A floor-standing test station has a steel table plate on a bolted frame. This member runs across the frame's width, on top of three posts, and carries one edge of the plate.

- Measure from the frame's left side. The frame is 900 mm wide.
- The posts are 40 mm square, centred at 20, 450 and 880 mm, with level tops. Each has an M8 thread, 24 mm deep, in its middle.
- The table plate lies 40 mm above the posts' tops, flat, with nothing standing up under it. M6 screws hold it at 240 and 660 mm.
- Switch brackets are screwed to the outer side with M6, at places that may change later.
- Load: 1000 N anywhere along the edge, plus about 430 N of dead weight.
- Dry workshop. 20 are needed a year.

Screws must go in at places that may change, so a slotted section beats a drilled tube. I use 40 x 40 aluminium profile with 8 mm slots, sawn to 900 mm; it fills the 40 mm between posts and plate.

The worst load is 1000 N midway between two posts, 430 mm apart: 1000 x 430 / 4 = 108 N m. With the dead weight and a section modulus of about 6000 mm³ that is 20 MPa, and the sag is 0.2 mm.

Three M8 screws go down through the rail into the posts. The slot's floor is only 8.5 mm wide, too narrow for a 13 mm head. So each hole is counterbored 14 mm wide and 14 deep, 1.7 below that floor, where the head finds a full flat. It then ends 6 mm under the top face, clear of the plate.

CAD program (CadQuery, mm):

```python
"""Table rail, drawn on end: z runs along it from the frame's left side, and +Y is up, toward the table plate."""

import cadquery as cq

SIDES = (-1, 1)
CLEAR = {3: 3.4, 4: 4.5, 5: 5.5, 6: 6.6, 8: 9, 10: 11}
COUNTERBORE = {3: 6.5, 4: 8, 5: 9.5, 6: 11, 8: 14}
P, SLOT, LIP, SLOT_DEPTH, CORE = 40, 8.2, 4.3, 12.3, 6.8
WIDTH = 900
CORE_SEAT = 14


def profile_outline():
    """The profile's section: four T-slots."""
    half, floor = P / 2, P / 2 - SLOT_DEPTH
    wall = [(SLOT / 2, half - LIP), (9.5, half - LIP), (9.5, 12.5), (4.25, floor)]
    side = [(half - 1.5, half), (SLOT / 2 + 0.8, half), (SLOT / 2, half - 0.8), *wall]
    side = [(half - 0.45, half - 0.45), *side, *[(-x, y) for x, y in reversed(side)]]
    outline = []
    for _ in range(4):
        outline += side
        side = [(-y, x) for x, y in side]
    return outline


def profile(length):
    return (
        cq.Workplane("XY")
        .polyline(profile_outline())
        .close()
        .pushPoints([(0, 0)])
        .circle(CORE / 2)
        .pushPoints([(a * 14.8, b * 14.8) for a in SIDES for b in SIDES])
        .circle(6 / 2)
        .extrude(length)
    )


rail = (
    profile(WIDTH)
    .copyWorkplane(cq.Workplane("ZX", origin=(0, P / 2, 0)))
    .pushPoints([(z, 0) for z in (P / 2, WIDTH / 2, WIDTH - P / 2)])
    .cboreHole(CLEAR[8], COUNTERBORE[8], CORE_SEAT, P)
)

result = rail
```
